- Carries the upper end of a belt drive's idler shaft. It must come off by hand when the belt is changed, and go back to the same place.
- Datum: the shaft's axis and the top of two posts.
- Posts: x from -17 to 7, y from 17 to 33 on either side. Each has an M5 thread at (-9, ±25), and a fixed 4 mm pin at (1.5, ±25) that stands 7 mm proud.
- Bearing 608 (8 × 22 × 7) on the shaft, its lower face level with the post tops. Its inner ring is pressed on; its outer ring must slide along the axis, since another bearing locates the shaft.
- Load: 290 N sideways on the bearing, towards +x.
- Another belt runs 16 mm above the posts. It is taken off first, with its drive, when the idler's belt is changed.
- 800 robots a year, one in each.

The bearing's position decides how straight the belt runs, so its seat and the two pin holes are cut in one set-up. That makes this a milled piece, from 6061 bar.

It is a block of 33 × 66 mm, 10 mm thick, which leaves 6 mm under the passing belt. The screw heads are sunk, so nothing stands above the top.

The seat is 22.01 mm across and 8 mm deep for a 7 mm bearing. The outer ring slides, with 1 mm to float. Above it an 18 mm hole leaves a lip 2 mm thick. On the loaded side, towards +x, 5 mm of metal stands behind the ring. For 290 N on a ring 7 mm wide that is ample.

The pin holes are 4.02 mm. They bring the bridge back to within a few hundredths, yet it lifts off without a puller once the two M5 screws are out. It has to rise 7 mm to clear the pins, more than the 6 mm under the passing belt, so that belt must be off before it.

The model, in FreeCAD:

```python
"""Idler bridge. It comes off its dowels to change the belt. The shaft's axis is x = y = 0, and the post tops are at z = 514."""

import FreeCAD as App
import Part
from FreeCAD import Vector

CENTRE = [(0, 0)]
CLEAR = {3: 3.4, 4: 4.5, 5: 5.5, 6: 6.6, 8: 9}
COUNTERBORE = {3: 6, 4: 7.5, 5: 9.5, 6: 11, 8: 14}
LEAD_IN = 0.5
BRIDGE_DOWEL_SLIP = 0.02


def both_sides(*points):
    return [(x, side * y) for x, y in points for side in (1, -1)]


UPPER_D, UPPER_W = 22, 7  # outside, width
SEAT_PLAY = 0.01
BRIDGE = (-17, 16, -33, 33, 5)
BRIDGE_Z = 514
BRIDGE_TOP = 524
BRIDGE_FLOAT = 1
BRIDGE_SCREWS = both_sides((-9, 25))
BRIDGE_SCREW_Z = 518.5
BRIDGE_DOWELS = both_sides((1.5, 25))
BRIDGE_DOWEL_D = 4


def block(x0, x1, y0, y1, r, start, end):
    """A box with rounded upright edges."""
    box = Part.makeBox(x1 - x0, y1 - y0, end - start, Vector(x0, y0, start))
    return box.makeFillet(r, [e for e in box.Edges if e.BoundBox.ZLength > (end - start) / 2])


def holes(shape, points, d, start, end):
    return shape.cut([Part.makeCylinder(d / 2, end - start, Vector(x, y, start)) for x, y in points])


def seat(shape, d, mouth, floor):
    """A bored seat with a lead-in at its mouth."""
    lead_in = Part.makeCone(d / 2 + LEAD_IN, d / 2, LEAD_IN, Vector(0, 0, mouth))
    bore = Part.makeCylinder(d / 2, floor - mouth - LEAD_IN, Vector(0, 0, mouth + LEAD_IN))
    return shape.cut(bore.fuse(lead_in))


part = block(*BRIDGE, BRIDGE_Z, BRIDGE_TOP)
part = seat(part, UPPER_D + SEAT_PLAY, BRIDGE_Z, BRIDGE_Z + UPPER_W + BRIDGE_FLOAT)
part = holes(part, CENTRE, UPPER_D - 4, BRIDGE_Z, BRIDGE_TOP)
part = holes(part, BRIDGE_SCREWS, CLEAR[5], BRIDGE_Z, BRIDGE_TOP)
part = holes(part, BRIDGE_SCREWS, COUNTERBORE[5], BRIDGE_SCREW_Z, BRIDGE_TOP)
part = holes(part, BRIDGE_DOWELS, BRIDGE_DOWEL_D + BRIDGE_DOWEL_SLIP, BRIDGE_Z, BRIDGE_TOP)

result = part.removeSplitter()
Part.show(result)
```
